A nitrogen cylinder helps to hold up a robot's arm by pulling. Its piston rod is needed: 300 a year, two shifts a day, stroke 238 mm, always in tension. The pull is 12.8 kN at the end of the stroke and 16 kN when that comes fast.

Datum is the piston's face on the rod side, with the cylinder closed. The bronze piston is 32 mm thick; its bore has a 21 mm pilot, 12 long, next to the datum, then an M20 × 1.5 thread. No gas may leak through it. The rod runs out through a bush of 30 mm at 501 to 531 mm, a seal, and a wiper that ends at 740 mm. A joint with an M24 × 2 thread, 42 deep, begins at 792 mm, with two 12 mm lock nuts before it.

Seal and bush decide the surface: bright 42CrMo4 bar, ground centreless to 29.84 mm and hard chromed 0.02 thick to 29.88 mm, which leaves 0.12 in the bush. The smooth part is 762 mm long. It ends 22 mm past the wiper with the cylinder closed, and only moves outward from there, so no thread touches the seal at work. At assembly the M24 end goes through the seal first, with a thin smooth sleeve over its thread.

The piston screws on to M20 × 1.5 against the shoulder. A 20.96 mm pilot centres it, and an O-ring in a groove there stops the gas. The groove's floor, 17 mm across, is the weakest section: 16,000 / 227 = 70 MPa.

The other end has M24 × 2 behind an undercut of 21 mm. The thread is 61 mm long: both nuts and 36 mm in the joint, where 6 of the 42 mm are left for setting the length.

CAD program (build123d, mm):

```python
"""Balancer rod. The datum, the piston's face on the rod side, lies at z = 124; z runs toward the M24 end."""

from collections import defaultdict, namedtuple
from build123d import *

ARM = 1250
LEAD_IN = 0.8
SLIP = 0.04
RUN = 0.12
PITCH = {3: 0.5, 4: 0.7, 5: 0.8, 6: 1, 8: 1.25, 10: 1.5, 12: 1.75, 14: 2, 16: 2, 20: 2.5}
TAP_DRILL = {3: 2.5, 4: 3.3, 5: 4.2, 6: 5, 8: 6.8, 10: 8.5, 12: 10.2, 14: 12, 16: 14, 20: 17.5}
Ring = namedtuple("Ring", "bore d width")
BUSH = Ring(30, 44, 30)
GROOVE_WIDE, GROOVE_DEEP = 1.24, 0.8  # of an O-ring's cord
BALANCER_PIN_HIGH = 240
PISTON_FROM = 92
PISTON_THICK = 32
PISTON_PILOT = 21
PISTON_THREAD = (20, 1.5, 20)
ROD_END = 94
ROD_END_TAPPED = 42
ROD_THREAD = (24, 2)
LOCK_NUT = (36, 12)  # flats, height


def outline(*corners):
    """A polygon whose corners (u, v, radius) are rounded."""
    with BuildSketch() as sketch:
        Polygon(*[c[:2] for c in corners], align=None)
        for u, v, r in (c for c in corners if len(c) == 3):
            fillet(sketch.vertices().sort_by_distance((u, v, 0))[0], r)
    return sketch.face()


def drilled_depth(cut):
    return cut.depth + 3 * PITCH[cut.d] if cut.kind == "tap" else cut.depth + 2 * (cut.kind == "ream")


def machine(*cuts):
    """Takes machined features out of the part that is being built."""
    tools = defaultdict(list)
    for cut in cuts:
        r = cut.d / 2
        mouth = [*dict.fromkeys([(r, -cut.edge), (r + cut.edge, 0), (r + cut.edge, cut.inner)])] if cut.edge else [(r, cut.inner)]
        if cut.kind == "face":
            section = [(cut.inner / 2, 0), (r, 0), (r, cut.depth), (cut.inner / 2, cut.depth)]
        elif cut.kind == "bore":
            section = [(0, -cut.depth), (r, -cut.depth), (r, -LEAD_IN), (r + LEAD_IN, 0), (0, 0)]
        elif cut.kind == "bevel":
            section = [(r - cut.depth, 0), (r + 1, -cut.depth - 1), (r + 1, 0)]
        elif cut.kind == "rim":
            section = [(r - cut.depth, 0), (r + cut.depth, -2 * cut.depth), (r + cut.depth, 0)]
        elif cut.kind == "blind":
            section = [(0, -cut.depth - 0.6 * r), (r, -cut.depth), (r, cut.inner), (0, cut.inner)]
        elif cut.kind in ("tap", "ream"):
            core, floor = (TAP_DRILL[cut.d] if cut.kind == "tap" else cut.d - 0.2) / 2, -drilled_depth(cut)
            mouth = mouth if cut.kind == "tap" else [(r, -LEAD_IN), (r + LEAD_IN, 0)]
            section = [(0, floor), (core, floor), (core, -cut.depth), (r, -cut.depth), *mouth, (0, cut.inner)]
        elif cut.kind == "relief":
            section = [(0, -cut.depth), (r, -cut.depth), (r, 0), (0, 0)]
        else:
            section = [(0, -cut.depth), (r, -cut.depth), *mouth, (0, cut.inner)]
        tool = Solid.revolve(Plane.XZ * outline(*section), 360, Axis.Z)
        tools[cut.kind] += [cut.plane.location * Pos(*spot) * tool for spot in cut.spots]
    for alike in tools.values():
        add(alike, mode=Mode.SUBTRACT)


Turned = namedtuple("Turned", "start outside inside edge", defaults=((), LEAD_IN))


def flank(shape, inside=False, bridged=False):
    """The corners (radius, z) of one side of a turned shape. Edges that stand out are chamfered, except at grooves and screw holes."""
    steps, out = (shape.inside, -1) if inside else (shape.outside, 1)
    sizes = [d for d, _ in steps]
    hull = sizes if inside else [min(max(sizes[:k + 1]), max(sizes[k:])) for k in range(len(sizes))]
    levels, corners = [shape.start] + [z for _, z in steps], []
    for k, d in enumerate(hull if bridged else sizes):
        for z, other, way in ((levels[k], k - 1, 1), (levels[k + 1], k + 1, -1)):
            rise = out * (d - hull[other]) / 2 if 0 <= other < len(sizes) else d
            edge = min(shape.edge, rise / 2) if d > 15 * inside and rise > 0.5 and d == hull[k] else 0
            high, long = (rise, 2 * rise) if edge and inside and rise < 1 else (edge, edge)  # a small step in a bore is a ramp
            corners += [(d / 2 - out * high, z), (d / 2, z + way * long)][::way] if edge else [(d / 2, z)]
    return [c for c, before in zip(corners, [None] + corners) if c != before]


def turn(shape):
    """Adds a turned shape to the part that is being built."""
    bore = flank(shape, inside=True) if shape.inside else [(0, shape.start), (0, shape.outside[-1][1])]
    revolve(Plane.XZ * outline(*flank(shape), *bore[::-1]), Axis.Z)


def turned_piece(shape, *cuts):
    with BuildPart() as part:
        turn(shape)
        machine(*cuts)
    return part.part


PISTON_TO = PISTON_FROM + PISTON_THICK
PISTON_THREAD_TO = PISTON_FROM + PISTON_THREAD[2]
PISTON_ORING = (17, 2.5)
PISTON_ORING_AT = PISTON_TO - 6
BALANCER_LENGTH = ARM - BALANCER_PIN_HIGH
ROD_SHOULDER, ROD_TIP = BALANCER_LENGTH - ROD_END - 2 * LOCK_NUT[1] - 6, BALANCER_LENGTH - ROD_END + ROD_END_TAPPED - 6
PISTON_GROOVE = GROOVE_WIDE * PISTON_ORING[1]
BALANCER_ROD = Turned(PISTON_FROM, [(PISTON_THREAD[0], PISTON_THREAD_TO - 3), (PISTON_THREAD[0] - 2.4, PISTON_THREAD_TO),
                                    (PISTON_PILOT - SLIP, PISTON_ORING_AT - PISTON_GROOVE / 2),
                                    (PISTON_PILOT - 2 * GROOVE_DEEP * PISTON_ORING[1], PISTON_ORING_AT + PISTON_GROOVE / 2), (PISTON_PILOT - SLIP, PISTON_TO),
                                    (BUSH.bore - RUN, ROD_SHOULDER), (ROD_THREAD[0] - 3, ROD_SHOULDER + 5), (ROD_THREAD[0], ROD_TIP)], edge=1.2)

result = turned_piece(BALANCER_ROD)
```
